One part serves twice in a small quadcopter: above the roots of the four arms, and higher up as the battery deck.

Measure from the craft's centre; the arms lie on the diagonals.
- Each arm has M3 screws at 44.5 mm on its diagonal, and at 57 mm, 10 mm to either side. Spacers of 5 mm diameter stand under them.
- M3 screws into posts sit 42.5 mm out on the four side axes.
- Boards use M3 holes on 30.5 and 45 mm squares.
- A 140 × 50 mm battery lies along a diagonal under a 15 mm strap.

Landing loads per arm: 250 N up at each outer screw, 460 N down at the inner. The battery deck carries 29 N. Propeller circles come within 91 mm of the centre on the diagonals; stay 15 mm clear. Antennas sit close by; the grass is damp. Limit: 30 g. Quantity: 1,200 a year.

Antennas rule out carbon and metal sheet, so this is glass-epoxy, drilled and routed. At 1.6 mm it weighs about 27 g; 2.4 mm sheet would come to 41 g.

The body is a 103 mm square with its corners cut 61 mm from the centre. That leaves 2.4 mm of laminate outside the outer arm holes and stays 30 mm short of the propellers.

Holes are 3.2 mm, a close fit on M3. One pattern repeats in each quarter, so the part serves in both places and in any of four positions. The strap goes through the outer slots, 17.5 mm long and 36.7 mm out on the diagonals, which clears the battery's 25 mm half-width. Further slots nearer the centre are also 3.2 mm wide.

A round bulge of 55 mm radius on each side leaves 1.9 mm beyond the outermost hole, at 51.5 mm. Without it that hole would break through the edge.

The part in build123d (millimetres):

```python
"""Centre plate. The deck and the upper plate."""

from build123d import *

PLATE_T = 1.6
BOLT_HOLE = 3.2  # close clearance for M3
BOLT_IN, BOLT_OUT, BOLT_SIDE = 44.5, 57, 10  # rows from the frame's centre, and offset across the arm
POST_AT = 42.5
PLATE_W = 103
CORNER_AT, CORNER_R = 61, 2
BULGE_R, BULGE_BLEND = 55, 10
SLOT_W = 3.2
INNER_SLOT_AT, INNER_SLOT_L = 9.7, 11.5
ARC_SLOT_R, ARC_SLOT_ANGLE = 19.7, 56
STRAP_SLOT_AT, STRAP_SLOT_L = 26.5, 17.5
OUTER_SLOT_AT, OUTER_SLOT_L = 36.7, 17.5
BOARD_SQUARES = (30.5, 45)  # the two standard M3 flight-controller patterns
POST_SIDE = 11.5  # spare holes to either side of each post screw, clear of both board squares
SIDE_HOLES = [(31.5, 0), (POST_AT, -POST_SIDE), (POST_AT, 0), (POST_AT, POST_SIDE), (51.5, 0)]


def plate_body():
    """A square with cut corners."""
    with BuildSketch() as body:
        Rectangle(PLATE_W, PLATE_W)
        Rectangle(2 * CORNER_AT, 2 * CORNER_AT, rotation=45, mode=Mode.INTERSECT)
        fillet(body.vertices(), CORNER_R)
    return body.sketch


def plate_pattern(hole):
    """The slots and holes of every plate, the same in each quarter."""
    with BuildSketch() as pattern:
        with PolarLocations(0, 4):
            SlotArc(Edge.make_circle(ARC_SLOT_R, start_angle=-ARC_SLOT_ANGLE / 2, end_angle=ARC_SLOT_ANGLE / 2), SLOT_W)
            with Locations((STRAP_SLOT_AT, 0)):
                SlotOverall(STRAP_SLOT_L, SLOT_W, rotation=90)
            with Locations(*SIDE_HOLES):
                Circle(hole / 2)
        with PolarLocations(0, 4, start_angle=45):
            with Locations((INNER_SLOT_AT, 0)):
                SlotOverall(INNER_SLOT_L, SLOT_W, rotation=90)
            with Locations((OUTER_SLOT_AT, 0)):
                SlotOverall(OUTER_SLOT_L, SLOT_W, rotation=90)
            with Locations((BOLT_IN, 0), (BOLT_OUT, 0)), GridLocations(0, BOLT_SIDE, 1, 3):
                Circle(hole / 2)
        for side in BOARD_SQUARES:
            with GridLocations(side, side, 2, 2):
                Circle(hole / 2)
    return pattern.sketch


body, pattern = plate_body(), plate_pattern(BOLT_HOLE)
with BuildPart() as plate:
    with BuildSketch() as outline:
        add(body)
        Circle(BULGE_R)
        fillet([v for v in outline.vertices() if abs(Vector(v).length - BULGE_R) < 0.01 and abs(v.Y) > 1], BULGE_BLEND)
    extrude(amount=PLATE_T)
    extrude(pattern, amount=PLATE_T, dir=(0, 0, 1), mode=Mode.SUBTRACT)

result = plate.part
```
